- Crosses the hollow side wall of a fume hood. Each wall has two: the lower steadies the chamber's lining, the upper also carries the ceiling.
- Datum, in mm: x outward from the lining's rear face, y back from the hood's front, z down from the ceiling's underside.
- Wall: the inside of its outer sheet is at x 98.8. The bay is open from y 100 to 618.8.
- Ceiling: a 5 mm board resting on x 0 to 19, with 4.2 mm screws at x 10, y 218 and 478. Ceiling, fan and attachments weigh 140 N, shared by two ribs.
- Lining: 4.2 mm screws through plane x 0 at z 13, y 178 and 518.
- The upper right position also holds a terminal block (4.2 mm screws at x 42, y 310 and 386) and an M4 earth stud at x 55, y 440.
- Shut inside the wall, at 5 to 50 °C.
- 2,400 a year over all positions.

Four positions ask for almost the same piece, so one pattern serves them all. The paired screws lie evenly about y 348, and a half turn fits the rib to the opposite wall. Three ribs carry a few unused holes, which costs less than keeping separate parts.

It is a channel of 1.2 mm DC01, laser cut and folded, then welded to the wall and powder coated with it. The web is 98.8 mm wide and fills the space between outer sheet and lining. At 492 mm long it starts 2 mm behind the post.

Both edges fold down 22 mm. The outer flange gives the weld its face. The inner one backs the lining and leaves 9 mm of steel below the screw line.

The ceiling bears near the free edge, about 89 mm from the wall. At the outer bend that gives 70 x 89/(492 x 1.2²/6) = 53 MPa, well within this steel.

CAD program (CadQuery, mm):

```python
"""Rib, drawn as the upper one in the right wall.

The origin is the middle of the web's upper face, at x 49.4, y 348, z 0 of the brief.
x runs outward and z down, as there, but y runs toward the hood's front.
"""

import cadquery as cq

W = 1200
T = 1.2  # all steel panels; every bend has an inside radius of one thickness
PILOT = 3.2
POST = 100
OPEN = W / 2 - POST
POST_X = W / 2 - POST / 2
RIB_Y = 348
RIB_L = 492
HEIGHT = 22

# The rib's middle; like OPEN and the block's and earth's x, it counts from the hood's centre plane
RIB_X = POST_X - T / 2
CEILING_SCREWS = [(OPEN + 10 - RIB_X, y) for y in (-130, 130)]
BLOCK_SCREWS = [(542 - RIB_X, y) for y in (-38, 38)]
LINER_SCREWS = [(y, 13) for y in (-170, 170)]
EARTH = (555 - RIB_X, RIB_Y - 440)

# A channel with its long edges folded down
inside = (
    cq.Workplane("XY", origin=(0, 0, T))
    .box(POST - 3 * T, RIB_L, HEIGHT, centered=(True, True, False))
    .edges("|Y and <Z")
    .fillet(T)
)
rib = (
    cq.Workplane("XY")
    .box(POST - T, RIB_L, HEIGHT, centered=(True, True, False))
    .edges("|Y and <Z")
    .fillet(2 * T)
    .cut(inside)
)

# Holes for the ceiling and block screws, the liner screws and the earth
screws = (
    cq.Workplane("XY")
    .pushPoints(CEILING_SCREWS + BLOCK_SCREWS)
    .circle(PILOT / 2)
    .extrude(7, both=True)
)
liner_screws = (
    cq.Workplane("YZ", origin=(-(POST - T) / 2, 0, 0))
    .pushPoints(LINER_SCREWS)
    .circle(PILOT / 2)
    .extrude(10, both=True)
)
earth = cq.Workplane("XY").pushPoints([EARTH]).circle(4 / 2).extrude(10, both=True)

result = rib.cut(screws).cut(liner_screws).cut(earth)
```
